In the base of a robot arm, a motor's pinion (28 teeth, module 1.5, 20°, cut 0.07 mm thin) must turn a reducer's hollow input sleeve 22/7 times slower, at a centre distance of 87 mm, with up to 37 N m on the sleeve at 600 rpm and less than 0.2 mm of play between the teeth. Measured from the sleeve's end face, which is Ø66 outside and Ø46 inside with six M4 threads on Ø56, the pinion's teeth reach from 2.5 mm below to 17.5 mm above, the reducer reaches up to 6 mm below and a ceiling lies 17 mm above, and a Ø40 cable tube stands in the middle. The gears run in grease, the shop can't grind teeth, and 200 are needed a year.

The ratio and centre distance give 88 teeth and a pitch diameter of 132 mm. The wheel is 16 mm wide, from 3 mm below the sleeve's face to 13 above, so it stays clear of reducer and ceiling.

The tooth force is 37 / 0.066 = 560 N. On 15.5 mm of shared width that bends a tooth with about 560 / (15.5 × 1.5 × 0.43) = 56 MPa, which is low. Wear decides, so I take 16MnCr5, turned, hobbed and case-hardened. The teeth grow in the quench and can't be ground afterwards. I therefore hob them 0.07 mm thin, which with the pinion leaves at most 0.14 mm of play.

The lowest 3 mm of the bore fit over the Ø66 sleeve and centre the wheel; this pilot is ground after hardening. Above it the bore is 46 mm and clears the tube by 3 mm all round. Six M4 screws stand in counterbores 3 mm deep, so their heads rise only 1 mm above the wheel.

CAD program (CadQuery, mm):

```python
"""Centre wheel."""

import math
import cadquery as cq

LEAD = 0.5  # lead-in chamfer of seats, spigots and shaft ends
CLEAR = 4.5
SINK = 8
J1_SLEEVE = (46, 66)
J1_SLEEVE_PCD = 56
MODULE = 1.5
WHEEL_TEETH = 88
BACKLASH = 0.07
WHEEL_WIDTH = 16
WHEEL_PILOT = 3
WHEEL_SCREWS = 6
WHEEL_SCREW_GRIP = 10


def sin(a):
    return math.sin(math.radians(a))


def cos(a):
    return math.cos(math.radians(a))


def polar(r, a):
    return r * cos(a), r * sin(a)


def gear_outline(plane, teeth):
    """Involute teeth of 20 degrees, with a tooth space on +x."""
    r = MODULE * teeth / 2
    base, root, tip = r * cos(20), r - 1.25 * MODULE, r + MODULE

    def involute(radius):
        return math.degrees(math.sqrt(max((radius / base) ** 2 - 1, 0)) - math.acos(min(base / radius, 1)))

    def half(radius):
        return 90 / teeth - math.degrees(BACKLASH / 2 / r) + involute(r) - involute(radius)

    outline = plane.moveTo(*polar(root, 180 / teeth - half(root)))
    for k in range(teeth):
        mid = 360 * (k + 0.5) / teeth
        up, down = ([polar(x, mid + s * half(x)) for x in (root, r - 0.1 * MODULE, tip)] for s in (-1, 1))
        outline = (
            outline.threePointArc(up[1], up[2])
            .lineTo(*down[2])
            .threePointArc(down[1], down[0])
            .lineTo(*polar(root, mid + 360 / teeth - half(root)))
        )
    return outline.close()


top = WHEEL_WIDTH - WHEEL_PILOT
r_bore, r_pilot = J1_SLEEVE[0] / 2, J1_SLEEVE[1] / 2

bore = (
    cq.Workplane("XZ")
    .polyline([
        (0, -WHEEL_PILOT),
        (r_pilot + LEAD, -WHEEL_PILOT),
        (r_pilot, -WHEEL_PILOT + LEAD),
        (r_pilot, 0),
        (r_bore + LEAD, 0),
        (r_bore, LEAD),
        (r_bore, top - LEAD),
        (r_bore + LEAD, top),
        (0, top),
    ])
    .close()
    .revolve(360, (0, 0, 0), (0, 1, 0))
)

wheel = (
    gear_outline(cq.Workplane("XY", origin=(0, 0, -WHEEL_PILOT)), WHEEL_TEETH)
    .extrude(WHEEL_WIDTH)
    .cut(bore)
    # screw holes
    .faces(">Z")
    .workplane(origin=(0, 0, 0))
    .polarArray(J1_SLEEVE_PCD / 2, 0, 360, WHEEL_SCREWS)
    .cboreHole(CLEAR, SINK, top - WHEEL_SCREW_GRIP)
)

result = wheel
```
